A heated plate at 105 °C presses on a sample plate. The part wanted here covers its heater, keeps the heat from the lid above, and passes the force of four springs on to the plate.

Datum: centre of the heated plate's top; x and y in its plane, z up.
- Heated plate: 84 × 122 × 5 mm, its four upright corners rounded to radius 4.
- On it lie a heating mat, 76 × 96 × 1, and over that insulation, 78.8 × 98.8 × 2, its corners rounded to radius 3.2. The leads leave upward at (30, −22).
- At (±36, ±55) steel sleeves, Ø7 × 3.5, stand on the plate with screws through them. These screws must not clamp your part.
- Springs, Ø10 outside and 7.6 inside, stand round the same axes with up to 25 N each.
- Room: x −60 to 47.5, y ±66.5, and nothing above z 5.5.

The part should also hide the plate's hot edges from fingers as far as it can. 150 a year.

It sits on metal at 105 °C, must insulate and must not creep under springs. Phenolic laminate does all three and mills well; most cheap plastics would soften.

The piece is 92 × 130 mm and 5 mm high above the hot plate. A skirt, 3.7 mm thick, reaches 3.5 mm down round the plate's edge with 0.3 mm play. The sleeves, with 0.1 mm play in their holes, centre the carrier before the skirt can touch. The skirt covers most of the hot edge, but the lowest 1.5 mm stay bare so that only the plate touches the samples.

A pocket 3 mm deep takes mat and insulation, with a 2 mm skin above them. A Ø6 hole lets the leads out.

Each spring stands in a Ø10.6 seat, 1.5 mm deep. The floor of the seat is 3.5 mm thick, level with the top of the sleeve in its Ø7.2 hole. The screws thus seat on steel, and the springs, too wide to rest on the sleeves, press on the laminate alone. It can expand and shrink without loosening a screw.

The part in OpenSCAD (millimetres):

```openscad
// Heater carrier.

$fn = 96;
eps = 0.01;

CORNER = 3.2;  // inside corners left by a 6 mm end mill

HOT_PLATE_SIZE = [84, 122, 5];
HEATER_SIZE = [76, 96, 1];
INSULATION_T = 2;
CARRIER_SIZE = [92, 130];
CARRIER_SKIRT = 3.5;
CARRIER_T = 5;
SPRING_SEAT = 1.5;
HEATER_LEAD = [30, -22];
SPRING_OUTER = 10;
POST_SLEEVE_D = 7;
POSTS = [for (i = [-1, 1], j = [-1, 1]) [i * 36, j * 55]];

// A centred block or a pocket between the given levels, with round upright corners.
module pad(size, zs, radius) {
    translate([0, 0, zs[0]])
        linear_extrude(zs[1] - zs[0])
            offset(r = radius)
                square([size[0] - 2 * radius, size[1] - 2 * radius], center = true);
}

module rounds(points, d, zs) {
    for (p = points)
        translate([p[0], p[1], zs[0]])
            cylinder(d = d, h = zs[1] - zs[0]);
}

difference() {
    pad(CARRIER_SIZE, [-CARRIER_SKIRT, CARRIER_T], 5);

    // hot plate and heater pockets
    pad([HOT_PLATE_SIZE[0] + 0.6, HOT_PLATE_SIZE[1] + 0.6], [-CARRIER_SKIRT - eps, 0], CORNER);
    pad([HEATER_SIZE[0] + 3, HEATER_SIZE[1] + 3], [-eps, HEATER_SIZE[2] + INSULATION_T], CORNER);

    // spring seats and post sleeve holes
    rounds(POSTS, SPRING_OUTER + 0.6, [CARRIER_T - SPRING_SEAT, CARRIER_T + eps]);
    rounds(POSTS, POST_SLEEVE_D + 0.2, [-eps, CARRIER_T - SPRING_SEAT + eps]);

    // heater lead hole
    rounds([HEATER_LEAD], 6, [HEATER_SIZE[2] + INSULATION_T - eps, CARRIER_T + eps]);
}
```
